This plug carries the rubber ring that shuts a DN40 valve against 16 bar of water or oil at up to 150 °C, with a closing force of up to 4.3 kN. Take the seat's face as datum, a flat ring from 41 to 46 mm across: the rubber ring, 52 mm outside, 32 mm inside and 5 mm thick, must stand 0.6 mm below the datum before it is squeezed, held at its outer edge and back; a lifting rod above has a 24 mm shoulder at +12 and a 17.95 mm spigot below it, with a 14x2 O-ring 4.2 mm under the shoulder; and a bolted disc clamps upward at +4.4 with a 31.6 mm boss, while its 40.6 mm lip, at the datum, holds the rubber's inner edge from below. The whole must pass through a 69 mm opening at assembly, and 3,000 are needed a year.

Constant wetting and a sealing fit on the spigot call for stainless 304, turned from bar. Pocket and bore are cut in one chucking, so the rubber sits true to the rod.

The pocket is 52 mm across and 4.4 mm deep, which leaves 0.6 mm of the 5 mm ring proud. A 2 mm rim backs the rubber's outer edge, and the outside is 56 mm, well within the opening.

The 18 mm bore centres the plug on the spigot and is the O-ring's track. Its upper end flares to 19.2 mm to lead the ring in.

The floor is 7.6 mm thick, clamped between the rod's shoulder and the disc. If the whole 4.3 kN acts at the seat's mean radius, 9.75 mm outside the shoulder, bending is 4,300 × 9.75 / (2π × 12 × 9.6) = 58 MPa. The stress falls toward the rim, so the back slopes away there.

The part in CadQuery (millimetres):

```python
"""Plug."""

import cadquery as cq

SEAL_D = 52
SEAL_T = 5
SEAL_SQUEEZE = 0.6
PLUG_D, PLUG_H, POCKET_H = 56, 12, SEAL_T - SEAL_SQUEEZE
PILOT_D = 18
SHANK_D = 24

PLUG_BACK = [(SHANK_D / 2 + 4, PLUG_H), (PLUG_D / 2, PLUG_H - 4), (PLUG_D / 2, 0)]
PLUG_FRONT = [(SEAL_D / 2, 0), (SEAL_D / 2, POCKET_H), (PILOT_D / 2, POCKET_H), (PILOT_D / 2, PLUG_H - 1.2), (PILOT_D / 2 + 0.6, PLUG_H)]

plug = (
    cq.Workplane("XZ")
    .polyline(PLUG_BACK + PLUG_FRONT)
    .close()
    .revolve(360, (0, 0, 0), (0, 1, 0))
)

result = plug
```
